Service staff open a bench's front cover and face its mains circuit board. They must not be able to touch it. Positions are on the flat bulkhead behind the board, from the board's centre, y upward.

- The board is 190 mm wide and 120 mm high, its face 8.4 mm off the bulkhead. Allow about 30 mm for components.
- M4 threads in the bulkhead: (±115, 70) and (±115, -110).
- Mains leads leave the board downward from terminals at y = -52 and need room to bend. A ribbon cable and a hose, up to 5 mm thick, leave upward.
- Edges that leads cross get a push-on edging, which takes 1 mm of the gap.
- A 12 mm test finger must not enter.
- Free space: x = ±130, y = -145 to 105, and 68 mm deep with the cover shut, but only 54 mm at (100, 20), where an earth stud hangs from the cover.
- Dry, 10 to 40 °C.
- Make 600 a year.

A box open toward the bulkhead covers the board and comes off with four screws. It is bent from one blank of 1.2 mm galvanised sheet. Its corners stay unwelded, with gaps under 2 mm, so the zinc is not burnt and no coating is needed.

Inside it is 210 mm wide, 220 mm long and 40 mm deep. That leaves 10 mm beside the board and 31.6 mm above its face for components. The box sits 20 mm lower than the board, which gives 70 mm below the board's edge for the stiff mains leads to bend and 30 mm above it for the thin ones.

The two ends stop 11 mm above the bulkhead. With the edging on, 10 mm remains: the 5 mm cable passes and a 12 mm finger does not.

The sides run down to the bulkhead and turn out in 18 mm feet, whose 4.5 mm holes leave room for the screw heads beside the bend.

CAD program (OpenSCAD, mm):

```openscad
// Guard. Keeps fingers off the power board while the cover is up; the leads leave by a slot under each end.
// The origin is on the bulkhead at the middle of the box, 20 mm below the board's centre; y points up, z away from the bulkhead.

$fn = 96;

T = 1.2;  // sheet
R = 1.2;  // inner bend radius
GUARD_W = 210;
GUARD_L = 220;
GUARD_H = 40;
GUARD_FOOT = 18;
GUARD_SLOT = 11;
CLEAR_4 = 4.5;  // hole for an M4 screw
SIDES = [1, -1];  // right, left

half = GUARD_W / 2;
end = GUARD_L / 2;

module grid(x, y) {
    for (i = SIDES, j = SIDES)
        translate([i * x, j * y, 0]) children();
}

module holes(d, depth = 4) {
    grid(half + 10, end - 20)
        cylinder(d = d, h = 2 * depth, center = true);
}

// The space under the sheet, with its corners rounded for the bends.
module beneath(points) {
    offset(r = R) offset(delta = -R)
        offset(r = -(R + T)) offset(delta = R + T)
            polygon(points);
}

// A sheet bent over the outline, trimmed to a width and a lower edge.
module folded(points, length, width, low) {
    linear_extrude(height = length, center = true)
        intersection() {
            difference() {
                offset(r = T) beneath(points);
                beneath(points);
            }
            translate([-width / 2, low]) square([width, 2 * GUARD_H]);
        }
}

difference() {
    union() {
        // top, sides and feet
        rotate([90, 0, 0])
            folded([
                [-half - 2 * GUARD_FOOT, -GUARD_FOOT],
                [-half - 2 * GUARD_FOOT, 0],
                [-half, 0],
                [-half, GUARD_H],
                [half, GUARD_H],
                [half, 0],
                [half + 2 * GUARD_FOOT, 0],
                [half + 2 * GUARD_FOOT, -GUARD_FOOT]
            ], GUARD_L - 2 * R, GUARD_W + 2 * GUARD_FOOT, -T);

        // top and ends, open below for the leads
        rotate([90, 0, 90])
            folded([
                [-end, 0],
                [-end, GUARD_H],
                [end, GUARD_H],
                [end, 0]
            ], GUARD_W - 2 * R, GUARD_L + 4 * T, GUARD_SLOT);
    }
    holes(CLEAR_4);
}
```
